This is the body of a self-inking stamp. It stands over the paper, guides a U-shaped handle and holds the ink tray above a die that turns over. Heights are from the paper, other positions from the middle.

- A steel skin wraps it: inner faces at heights 3 and 70, and at ±47 sideways; corner radius 7; front and rear open. Its top is open between ±37.3, and its floor has a 71 x 50 opening for the die. Beside these, notches run out through the sides: in the top 25 front to rear, for the legs and their collars, and in the floor 29.8, for the spring seats.
- Handle legs: 18.6 mm deep, from 38.4 to 46.3 sideways, stroke 44.
- Two cam plates, 18.6 x 52 x 3.5, centred at height 31.5, inner faces at ±34.6, stop lugs 10 wide at both ends. Each may push down with 50 N.
- The die unit is 68.8 wide, 73.6 over its two side pins, and sweeps 25.5 round an axle that drops from 53.5 to 9.5.
- Ink tray, from the rear: 71.2 wide, heights 67.7 to 69.6, with grooves 0.6 deep along its top at ±18 and a springy detent on each side, 73.4 over the two.
- Pawls before the legs hook up at heights 48 and 33, with 14 N together.
- Spring seats hook at height 12, leg collars at 54.5.
- A clear window, 74.4 wide, snaps over the top. Under it a card, 68 x 52.5 x 0.3, lies at height 73.7.
- 100,000 a year.

So many neighbours meet here that one moulded piece should locate them all. I use ABS.

The two columns are hollow and open outward, where the skin closes them. Side slides can then form the hollows, the leg guides, the catches and the windows for the cam plates. At the waist the column walls are 1.8 to 2.3 mm thick, and the room between the columns has 0.6 degrees of draft.

Ribs beside each leg leave it 0.2 mm front and rear. Each cam plate's window has a shallow recess at top and bottom for the lugs, so the plate seats against the wall from outside.

The teeth for the pawls are raked 22 degrees, so the load pulls a pawl in rather than off.

Two low rails join the columns at the foot and leave front and rear open above them. Under the roof, three ledges a side carry the tray, each with a ramp toward the rear where the tray enters.

The part in FreeCAD (millimetres):

```python
"""Base."""

import FreeCAD as App
import Part
from FreeCAD import Vector
from math import cos, radians, sin, tan

DRAFT = 0.6
PLAY = 0.2
SHEET = 1
FIELD_W = 60
STROKE, FACE_Z = 44, 9.5  # the die face stands FACE_Z from the axle
AXLE_Z, MID_Z = STROKE + FACE_Z, STROKE / 2 + FACE_Z
FOOT_T = 2
BASE_X, BASE_Y, BASE_TOP, BASE_R = 48, 30, 71, 8
FLOOR, LINING_X = FOOT_T + SHEET, BASE_X - SHEET
EAR_X = 37.3
ROOM_Y = 27
SIDE_R = 2.5
# the columns run past the floor and the roof; the base's outline trims them
COLUMN_IN = [(29.8, 1), (29.8, 6.6), (12.8, 19), (12.8, 53.2), (29.3, 58.6), (29.3, 71)]
COLUMN_OUT = [(29.7, 1), (29.7, 9.2), (15.2, 21), (15.2, 52.7), (28, 60.3), (28, 71)]
HOLLOW_IN = [(26.6, 0), (26.6, 7), (11.2, 18.3), (11.2, 54.5), (26, 61.4), (26, 72)]
HOLLOW_OUT = [(27.9, 0), (27.9, 8.3), (13.4, 20.1), (13.4, 53.6), (26.2, 61.2), (26.2, 72)]
ROOM_X, WALL_X, RAIL_TOP, BROW_Z = 36.5, 38.2, 7.7, 59.4  # inside and outside of a column's wall; the front opening
ROOF_Z, ROOF_TOP, ROOF_REAR, LUG_Y = BASE_TOP - SHEET, 71.8, 28.1, 15
GUIDE_TOP, GUIDE_H = 54.5, 3  # ribs beside the legs
COLLAR_Y = 12.3
SEAT_CATCH = 12
CATCH_Y = 11.3
CATCH_H = 2.5
BARB = 0.8
CLIP_X = (42, 46)
RAIL_BEVEL, MARK = (28, 5), 0.5  # the rails' sloping edge; the notches that mark the ends of the print field
PLATE_X = (34.6, 38.1)
PLATE_Y = 9.3
PLATE_H = 26
PLATE_FIT = 0.05
STOP_X = 37.2
STOP_Y = 5
STOP_H = 0.8
WINDOW_X, WINDOW_TOP, WINDOW_Z, WINDOW_T, PANE_X, PANE_Y = 37.2, 75.5, 58.1, 1.5, 35, (-27, 27.8)
BROW_Y = WINDOW_T - BASE_Y
NUB_X = 20
NUB_Z = 71
NUB_W = 6
CARD_D = 52.5
CARD_T = 0.3
CARD_Y = sum(PANE_Y) / 2
CARD_Z = WINDOW_TOP - WINDOW_T - CARD_T
PAD_T = 5
PAD_SQUEEZE = 0.3
PAD_Z = AXLE_Z + FACE_Z - PAD_SQUEEZE
TRAY_Z = PAD_Z + PAD_T
TRAY_WALL = 1.4
LEDGE_X, LEDGE_T, LEDGE_RAMP, KEY_X, KEY_R, KEY_END = 33.3, 2, (2.5, 1.2), 18, 1, ROOM_Y - TRAY_WALL
END_LEDGES, MID_LEDGE, LEDGE_Z = ((-25, -16), (16, 25)), (-11, 12.4), TRAY_Z - PLAY
YOKE_Y = 9.3
RAKE = 22
TEETH_Z = (48, 33)  # locked for changing the pad, and for setting the date


def rectangle(u0, u1, v0, v1):
    return [(u0, v0), (u1, v0), (u1, v1), (u0, v1)]


def both_sides(half):
    return half + [(-u, v) for u, v in reversed(half)]


def corners(points):
    """Lists each corner of a closed outline with the directions into and out of it."""
    following = points[1:] + points[:1]
    return [
        (p, (p - points[i - 1]).normalize(), (following[i] - p).normalize())
        for i, p in enumerate(points)
    ]


def polygon_face(points):
    return Part.Face(Part.makePolygon(points + points[:1]))


def draw(points, plane, start, end, taper=0):
    """Extrudes an outline along x ("YZ"), y ("XZ") or z ("XY"); with taper it narrows toward the end."""
    if plane == "YZ":
        bottom = [Vector(start, u, v) for u, v in points]
        way = Vector(end - start, 0, 0)
    elif plane == "XZ":
        bottom = [Vector(u, start, v) for u, v in points]
        way = Vector(0, end - start, 0)
    else:
        bottom = [Vector(u, v, start) for u, v in points]
        way = Vector(0, 0, end - start)
    if not taper:
        return polygon_face(bottom).extrude(way)

    inset = way.Length * tan(radians(taper))
    top = [p + way + (b - a) * (inset / sin(a.getAngle(b))) for p, a, b in corners(bottom)]
    sides = [[bottom[i - 1], bottom[i], top[i], top[i - 1]] for i in range(len(bottom))]
    faces = [polygon_face(outline) for outline in [bottom, top] + sides]
    return Part.makeSolid(Part.makeShell(faces))


def lean(depth):
    return depth * tan(radians(DRAFT))


def column_section(half, x):
    """Outline of a column at x, rounded at all corners but the lowest and the highest."""
    points = [Vector(x, u, v) for u, v in both_sides(half)]
    ends = (half[0][1], half[-1][1])
    edges = []
    last = points[0]
    for p, a, b in corners(points)[1:]:
        if p.z in ends:
            edges.append(Part.LineSegment(last, p).toShape())
            last = p
            continue
        turn = a.getAngle(b) / 2
        reach = SIDE_R * tan(turn)
        first, middle = p - a * reach, p + (b - a).normalize() * (SIDE_R / cos(turn) - SIDE_R)
        edges.append(Part.LineSegment(last, first).toShape())
        last = p + b * reach
        edges.append(Part.Arc(first, middle, last).toShape())
    edges.append(Part.LineSegment(last, points[0]).toShape())
    return Part.Wire(edges)


def column(inner, outer, start):
    return Part.makeLoft([column_section(inner, start), column_section(outer, LINING_X)], True, True)


def ledge_top(front, rear, bottom):
    """Side outline between the height bottom and a ledge's top, which ends in a ramp toward the rear."""
    return [(front, bottom), (rear, bottom), (rear, LEDGE_Z - LEDGE_RAMP[1]), (rear - LEDGE_RAMP[0], LEDGE_Z), (front, LEDGE_Z)]


def ledge_window(front, rear):
    return rectangle(LEDGE_X - PLAY, ROOM_X - lean(ROOF_Z), front - PLAY, rear + PLAY)


def plate_blank(grow=0):
    end = PLATE_X[1] + 2 * grow
    y, z = STOP_Y + grow, PLATE_H + STOP_H + grow
    stop = Part.makeBox(end - STOP_X, 2 * y, 2 * z, Vector(STOP_X, -y, -z))
    y, z = PLATE_Y + grow, PLATE_H + grow
    plate = Part.makeBox(end - PLATE_X[0], 2 * y, 2 * z, Vector(PLATE_X[0], -y, -z))
    plate = plate.makeFillet(1, [e for e in plate.Edges if e.BoundBox.XLength > 1])
    return plate.fuse(stop)


def make_base():
    base = Part.Face(column_section(COLUMN_IN, 0)).extrude(Vector(EAR_X, 0, 0))
    base = base.fuse(column(COLUMN_IN, COLUMN_OUT, EAR_X))
    base = base.cut(column(HOLLOW_IN, HOLLOW_OUT, WALL_X))

    # leg guide, catch for the seat, catch for the collar, rib under the skin's top
    for part in (
        draw(rectangle(YOKE_Y + PLAY, CATCH_Y + 0.5, FLOOR, GUIDE_TOP), "YZ", WALL_X, WALL_X + GUIDE_H),
        draw(rectangle(CATCH_Y, CATCH_Y + 1.7, SEAT_CATCH - CATCH_H, SEAT_CATCH), "YZ", WALL_X, CLIP_X[1], DRAFT),
        draw(rectangle(CATCH_Y, COLLAR_Y + 2, GUIDE_TOP, GUIDE_TOP + CATCH_H), "YZ", WALL_X, LINING_X, DRAFT),
        draw(rectangle(COLLAR_Y + PLAY, COLLAR_Y + 2, GUIDE_TOP, ROOF_Z), "YZ", WALL_X, LINING_X, DRAFT),
    ):
        base = base.fuse(part).fuse(part.mirror(Vector(0, 0, 0), Vector(0, 1, 0)))

    for z in TEETH_Z:  # raked teeth for the lock
        tip, root = -YOKE_Y - 0.3, -13
        tooth = [(tip, z), (tip, z + 1.8), (root, z + 3.2), (root, z + (tip - root) * tan(radians(RAKE)))]
        base = base.fuse(draw(tooth, "YZ", WALL_X, CLIP_X[1], DRAFT))

    outline = Part.makeBox(2 * LINING_X, 2 * BASE_Y, ROOF_Z - FLOOR, Vector(-LINING_X, -BASE_Y, FLOOR))
    outline = outline.makeFillet(BASE_R - SHEET, [e for e in outline.Edges if e.BoundBox.YLength > 1])
    base = base.common(outline)

    # the room inside, open to the floor, the front and the rear
    base = base.cut(draw(rectangle(-ROOM_X, ROOM_X, -ROOM_Y, ROOM_Y), "XY", 0, ROOF_Z, DRAFT))
    for top, y in ((BROW_Z, -BASE_Y), (ROOF_Z, BASE_Y)):
        opening = both_sides([(ROOM_X - lean(RAIL_TOP), RAIL_TOP), (ROOM_X - lean(top), top)])
        base = base.cut(draw(opening, "XZ", 0, y))
    base = base.cut(draw(rectangle(0, EAR_X, WINDOW_Z - PLAY, ROOF_Z), "XZ", -BASE_Y, BROW_Y))

    # roof, with its lug beside the leg, ribs under the card and a nub for the window
    base = base.fuse(draw(rectangle(0, WINDOW_X, BROW_Y, ROOF_REAR), "XY", ROOF_Z, ROOF_TOP))
    base = base.fuse(draw(rectangle(PANE_X + PLAY, WINDOW_X, -LUG_Y, LUG_Y), "XY", ROOF_TOP, WINDOW_TOP, DRAFT))
    for y in (CARD_Y - CARD_D / 2 + 0.6, CARD_Y, CARD_Y + CARD_D / 2 - 0.6):
        base = base.fuse(draw(rectangle(0, LEDGE_X - 1, y - 0.6, y + 0.6), "XY", ROOF_TOP, CARD_Z))
    nub = [(ROOF_REAR, NUB_Z), (ROOF_REAR + BARB, NUB_Z), (ROOF_REAR, ROOF_TOP)]
    base = base.fuse(draw(nub, "YZ", NUB_X - NUB_W / 2, NUB_X + NUB_W / 2))

    # key rib and ledges for the ink tray; its detent catches in the window over the middle ledge
    key = Part.makeCylinder(KEY_R, KEY_END - PLAY + ROOM_Y, Vector(KEY_X, -ROOM_Y, ROOF_Z), Vector(0, 1, 0))
    base = base.fuse(key)
    for ends in (*END_LEDGES, MID_LEDGE):
        base = base.fuse(draw(ledge_top(*ends, LEDGE_Z - LEDGE_T), "YZ", LEDGE_X, ROOM_X))
    for ends in END_LEDGES:
        base = base.cut(draw(ledge_window(*ends), "XY", ROOF_Z, ROOF_TOP))
    base = base.cut(draw(ledge_top(*MID_LEDGE, ROOF_Z), "YZ", LEDGE_X, WALL_X))
    base = base.cut(plate_blank(PLATE_FIT).translated(Vector(0, 0, MID_Z)))

    rail_y = COLUMN_IN[0][0]
    for s in (-1, 1):  # bevel and mark on a rail
        bevel = [(s * rail_y, RAIL_BEVEL[1]), (s * rail_y, RAIL_TOP), (s * RAIL_BEVEL[0], RAIL_TOP)]
        mark = [(FIELD_W / 2 - MARK, s * rail_y), (FIELD_W / 2, s * (rail_y - MARK)), (FIELD_W / 2 + MARK, s * rail_y)]
        base = base.cut(draw(bevel, "YZ", 0, ROOM_X - lean(RAIL_TOP)))
        base = base.cut(draw(mark, "XY", FLOOR, RAIL_TOP))

    return base.fuse(base.mirror(Vector(0, 0, 0), Vector(1, 0, 0))).removeSplitter()


result = make_base()
Part.show(result)
```
